- Links body and thigh in a walking robot's leg: it turns on an upright yaw axis and carries the pitch axis.
- Datum: yaw axis is z through the origin; pitch axis is parallel to y at x = 35 mm.
- Each axis has a servo between the yoke's cheeks. Horn: 16 mm disc, flats 13 mm apart and parallel to x, end face 15.5 mm from the servo's middle (toward +z, +y), four M2 screws on a 12 mm circle, their heads on a 16.3 mm metal disc.
- Opposite each horn: a 6 mm idler pin in an 8 mm bush 2.9 mm long, starting 14.7 mm from the middle.
- The yaw servo's case is 20 mm wide; its tail reaches 24.5 mm from the axis toward the body, square to the yoke at 0° yaw. The next leg has the same yoke, its yaw axis 22 mm behind this one at 0° yaw; the controller never swings both fully out at once.
- The thigh is 27 mm thick and 24 mm high; near the pitch axis its top rises to 17 mm above that axis.
- Travel: yaw 20° in, 90° out; pitch 30° up, 110° down.
- Loads: 15.6 N upward at 125 mm from the yaw axis; 2 N m from the pitch servo.
- A cable of three 1.5 mm cores passes beside the yaw axis, on either side.
- 240 a year, one shape for all four legs.

Two forks at right angles, only 35 mm apart, would need several set-ups to mill. Sintered in PA12 they are one piece, and only the two bush seats are reamed afterwards.

The landing load tips the yoke with 15.6 N × 125 mm = 1.95 N m. Horn and bush are about 31 mm apart, so each takes some 63 N, or 3.6 MPa on the bush. A horn alone would pass all of that into the servo's bearing.

Both servos are already fixed in their neighbours when the forks are joined to them. Each horn seat is therefore a slot, open to the rear for yaw and to the front for pitch, that slides over the flats. The four screws clamp 1.5 mm of nylon under a metal plate set into a recess. At 400 N each and a friction of 0.2, the clamp carries 1600 N × 0.2 × 6 mm = 1.9 N m, and the flats take the rest. The flats are only 1 mm deep: alone, they would press on the nylon with some 90 MPa at 2 N m, about twice what PA12 bears, so the screws must be kept tight. Round pads thicken the cheeks at the axes.

A window through the middle lightens the web. Two slit cable clips hang below, one on each side, so the same piece serves left and right legs.

CAD program (build123d, mm):

```python
"""Hip yoke. Turns about z, and carries the thigh's axis at x = COXA."""

import math
from build123d import *

SLIP = 0.2
LEAD_IN = 0.4
M2_CLEAR = 2.4
PUSH = 0.3  # play across a sintered seat into which something is pushed or bonded
HORN_D = 16
HORN_FACE = 14.5
HORN_PCD = 12
HORN_FLATS = 13
HORN_KEY = 1
HORN_PLATE_D = 16.3
COXA = 35
FORK_OUT, FORK_BOSS, FORK_BOSS_D, FORK_CLEAR = 17, 17.6, 19, 15.5
BUSH_D = 8
YOKE_CLIP = (0, 10.7, -24)  # beside the yaw axis, 10 mm from a thigh that is tucked right down
X, Y, Z = Vector(1, 0, 0), Vector(0, 1, 0), Vector(0, 0, 1)
ADD, CUT, KEEP = Mode.ADD, Mode.SUBTRACT, Mode.INTERSECT
ON_FACE = (Align.CENTER, Align.CENTER, Align.MIN)
SIDES = (-1, 1)


def span(a, b=None):
    """Limits in rising order; one number gives plus and minus."""
    return (-a, a) if b is None else (min(a, b), max(a, b))


def polar(r, degrees):
    return r * math.cos(math.radians(degrees)), r * math.sin(math.radians(degrees))


def circle_of(d, z, count=4, start=45):
    return [(*polar(d / 2, start + k * 360 / count), z) for k in range(count)]


def outline(points, r=0, grow=0):
    """A polygon, grown or shrunk, with rounded corners."""
    turn = sum(a[0] * b[1] - a[1] * b[0] for a, b in zip(points, [*points[1:], points[0]]))
    with BuildSketch() as sketch:
        Polygon(*(points if turn > 0 else points[::-1]), align=None)
        if grow:
            offset(amount=grow, kind=Kind.INTERSECTION)
        if r:
            fillet(sketch.vertices(), r)
    return sketch.sketch


def rectangle(us, vs, r=0):
    return outline([(us[0], vs[0]), (us[1], vs[0]), (us[1], vs[1]), (us[0], vs[1])], r)


def pad(sketch, plane, limits, mode=ADD):
    """Extrudes a sketch between two distances from a plane; on Plane.XZ they are values of y."""
    a, b = (-limits[1], -limits[0]) if plane == Plane.XZ else limits
    extrude(plane.offset(a) * sketch, amount=b - a, dir=plane.z_dir, mode=mode)


def block(xs, ys, zs, r=0, mode=ADD):
    pad(rectangle(xs, ys, r), Plane.XY, zs, mode)


def bosses(points, way, d, length, mode=ADD):
    with Locations(*[Plane(p, z_dir=way) for p in points]):
        Cylinder(d / 2, length, align=ON_FACE, mode=mode)


def holes(points, way, d, depth):
    bosses(points, way, d, depth, CUT)


def slots(points, way, along, size, depth, mode=CUT):
    with BuildSketch(*[Plane(p, x_dir=along, z_dir=way) for p in points]) as sketch:
        SlotOverall(*size)
    extrude(sketch.sketch, amount=depth, dir=way, mode=mode)


def turned(profile, plane=Plane.XY, mode=ADD):
    """Revolves points (radius, height) about the plane's normal."""
    section = Plane(plane.origin, x_dir=plane.x_dir, z_dir=-plane.y_dir)
    revolve(section * outline(profile), Axis(plane.origin, plane.z_dir), mode=mode)


def spots(plane, points):
    return [plane.from_local_coords(p) for p in points]


def fork_bosses(joint):
    """Round pads outside both cheeks of a fork; the joint's normal points to the horn."""
    for s in SIDES:
        bosses(spots(joint, [(0, 0, s * (HORN_FACE + SLIP))]), joint.z_dir * s, FORK_BOSS_D, FORK_BOSS - HORN_FACE - SLIP)


def fork_holes(joint):
    """In one cheek the horn's keyed seat, open toward the joint's x, and its four screws; in the other the bush's seat."""
    way, floor, half, mouth = joint.z_dir, HORN_FACE + HORN_KEY, (HORN_FLATS + SLIP) / 2, HORN_D / 2
    pad(horn_key(HORN_FLATS, SLIP), joint, (HORN_FACE - 1, floor), CUT)
    pad(outline([(0, -half), (mouth - 2, -half), (mouth + 6, -half - 1.5), (mouth + 6, half + 1.5), (mouth - 2, half), (0, half)]), joint, (HORN_FACE - 1, floor), CUT)
    lead_in = [(mouth, floor), (mouth + 6, floor + 3 * LEAD_IN), (mouth + 6, -HORN_FACE - SLIP - 3 * LEAD_IN), (mouth, -HORN_FACE - SLIP)]
    pad(outline(lead_in), Plane(joint.origin, x_dir=joint.x_dir, z_dir=-joint.y_dir), span(half - 0.5), CUT)
    holes(spots(joint, circle_of(HORN_PCD, HORN_FACE)), way, M2_CLEAR, 4)
    holes(spots(joint, [(0, 0, FORK_OUT)]), way, HORN_PLATE_D + PUSH, 2)
    turned([(0, -HORN_FACE + 1), (BUSH_D / 2, -HORN_FACE + 1), (BUSH_D / 2, -FORK_BOSS + LEAD_IN), (BUSH_D / 2 + LEAD_IN, -FORK_BOSS), (0, -FORK_BOSS)], joint, CUT)


def horn_key(flats, play=0):
    """The outline of a servo's horn, flats along x."""
    with BuildSketch() as sketch:
        Circle((HORN_D + play) / 2)
        Rectangle(HORN_D + 1, flats + play, mode=KEEP)
    return sketch.sketch


YAW_JOINT = Plane((0, 0, 0), x_dir=-X, z_dir=Z)
PITCH_JOINT = Plane((COXA, 0, 0), x_dir=X, z_dir=Y)


def handed(points, s):
    return [(s * x, y) for x, y in points]


w, back = FORK_OUT, COXA - FORK_CLEAR - SLIP
with BuildPart() as yoke:
    pad(outline([(-11, -w), (22, -w), (COXA + 6, -10.5), (COXA + 11, -5), (COXA + 11, 5), (COXA + 5, 12), (COXA - 6, w), (-11, w)]), Plane.XZ, span(w))
    with BuildSketch():
        add(outline([(0, -10), (12, -10), (15.5, -12), (19.5, -w), (60, -w), (60, w), (19.5, w), (15.5, 12), (12, 10), (0, 10)]))
        Circle(10)
    extrude(amount=30, both=True, mode=KEEP)
    pad(outline([(7, -10), (13, -w), (21, -w), (21, w), (13, w), (7, 10)]), Plane.XY, (-w, -HORN_FACE - SLIP))  # ties the lower cheek to the side cheeks
    fork_bosses(YAW_JOINT)
    fork_bosses(PITCH_JOINT)
    pad(outline([(-20, -20), (9, -20), (13.5, -12), (15.5, -12), (13.5, -6), (13.5, 6), (15.5, 12), (13.5, 12), (9, 20), (-20, 20)]), Plane.XY, (-HORN_FACE - SLIP, HORN_FACE), CUT)
    pad(outline([(back, 9), (23, 14.5), (27, w), (27, 30), (70, 30), (70, -30), (back - 8.4, -30), (back, -7)]), Plane.XZ, (-HORN_FACE - SLIP, HORN_FACE), CUT)
    slots([(10, 0, 0)], X, Z, (20, 14), 12)
    fork_holes(YAW_JOINT)
    fork_holes(PITCH_JOINT)
    # a cable clip on each side, for a left or a right leg
    x, y, z = YOKE_CLIP
    for s in SIDES:
        pad(outline(handed([(y - 2.2, z), (y - 2.2, -w + 1), (y - 0.7, -w + 1), (y + 1.5, z + 3)], s)), Plane.YZ, (x - 1.5, x + 1.5))
        bosses([(x - 1.5, s * y, z)], X, 7.2, 3)
        holes([(x - 1.5, s * y, z)], X, 4.6, 3)
        block((x - 2, x + 2), (s * y - 1.2, s * y + 1.2), (z - 5, z), mode=CUT)

result = yoke.part
```
